A robot's rear axle is a box that swings on a lengthwise tube. Two equal end walls join the tube to the box's sides. Heights are from the floor, y from the centre line.

- Tube: 29.96 mm across at y 0, height 152.5.
- Side plates bear on the wall's ends at y ±125, each with three M6 screws at heights 122, 147 and 172.
- On the front wall, M8 stop screws stand upright at y ±65. Their lock nuts sit at height 205, and each takes up to 1,250 N downward.
- On the rear wall, rubber buffers with 12 mm M6 studs stand at y ±112, also at height 205.
- Keep 100 mm above the floor.
- Hands can reach the lower edge during service.
- Two per robot, 120 a year. One shape should serve front and rear.

All the screws enter through the edges, so the edge threads set the thickness. An M8 thread in 12.7 mm plate leaves 2.35 mm on each side; thinner stock would leave next to nothing. The plate's own bending stress under 1,250 N stays below 20 MPa.

I take 6061-T6, which holds threads well and needs no welding here. The blank is 250 × 97 mm, laser-cut. The tube's hole is then bored to 30 mm, because a laser edge is too rough and tapered for the 0.04 mm gap that retaining compound fills.

Both sets of top threads go in every piece: M8 at ±65, 20 mm deep, and M6 at ±112, 16 mm deep. One part number then covers front and rear. Two windows, 52 × 44 mm, take out about 70 g each and stay clear of the threads. Tumbling breaks the edges, and anodising finishes the plate.

The model, in build123d:

```python
"""Box end, drawn lying flat: x is the brief's y, from the centre line; y is the height from the floor; z is the thickness."""

from build123d import *

WHEEL_R = 152.5


def outline(points, grow=0):
    """A polygon; a third number at a corner is its radius."""
    turn = sum(a[0] * b[1] - a[1] * b[0] for a, b in zip(points, points[1:] + points[:1]))
    with BuildSketch() as sketch:
        Polygon(*[p[:2] for p in (points if turn > 0 else points[::-1])], align=None)
        for p in points:
            if len(p) > 2 and p[2]:
                fillet(sketch.vertices().sort_by_distance(p[:2])[0], p[2])
        if grow:
            offset(amount=grow, kind=Kind.INTERSECTION)
    return sketch.sketch


SIDES = (1, -1)


def at(origin, z_dir, x_dir=None):
    return (Plane(origin, x_dir, z_dir) if x_dir else Plane(origin, z_dir=z_dir)).location


def rectangle(u0, v0, u1, v1, r=0):
    return [(u0, v0, r), (u1, v0, r), (u1, v1, r), (u0, v1, r)]


THICK = 12.7
STOP_Y = 112
BOX_LOW, BOX_TOP, BOX_Y = 108, 205, 125
SPRING_Y = 65
BOX_SCREWS = (122, 147, 172)
TUBE_BORE = 30
STRIKER = (8, 25)
STRIKER_THREAD = 20


def box_end_holes():
    """The tapped holes in the edges of a box end: place, thread and depth."""
    sides = [(at((s * BOX_Y, z, THICK / 2), (s, 0, 0)), 6, EDGE_THREAD) for s in SIDES for z in BOX_SCREWS]
    return sides + [(at((s * y, BOX_TOP, THICK / 2), (0, 1, 0)), d, depth) for s in SIDES for y, d, depth in ((SPRING_Y, STRIKER[0], STRIKER_THREAD), (STOP_Y, 6, EDGE_THREAD))]


EDGE_THREAD = 16

with BuildPart() as end:
    extrude(outline(rectangle(-BOX_Y, BOX_LOW, BOX_Y, BOX_TOP)), amount=THICK)
    for s in SIDES:
        extrude(outline(rectangle(s * 40, 124, s * 92, 168, 14)), amount=THICK, mode=Mode.SUBTRACT)
    with Locations((0, WHEEL_R)):
        Hole(TUBE_BORE / 2)
    for place, d, depth in box_end_holes():
        with Locations(place):
            Hole(d / 2, depth)

result = end.part
```
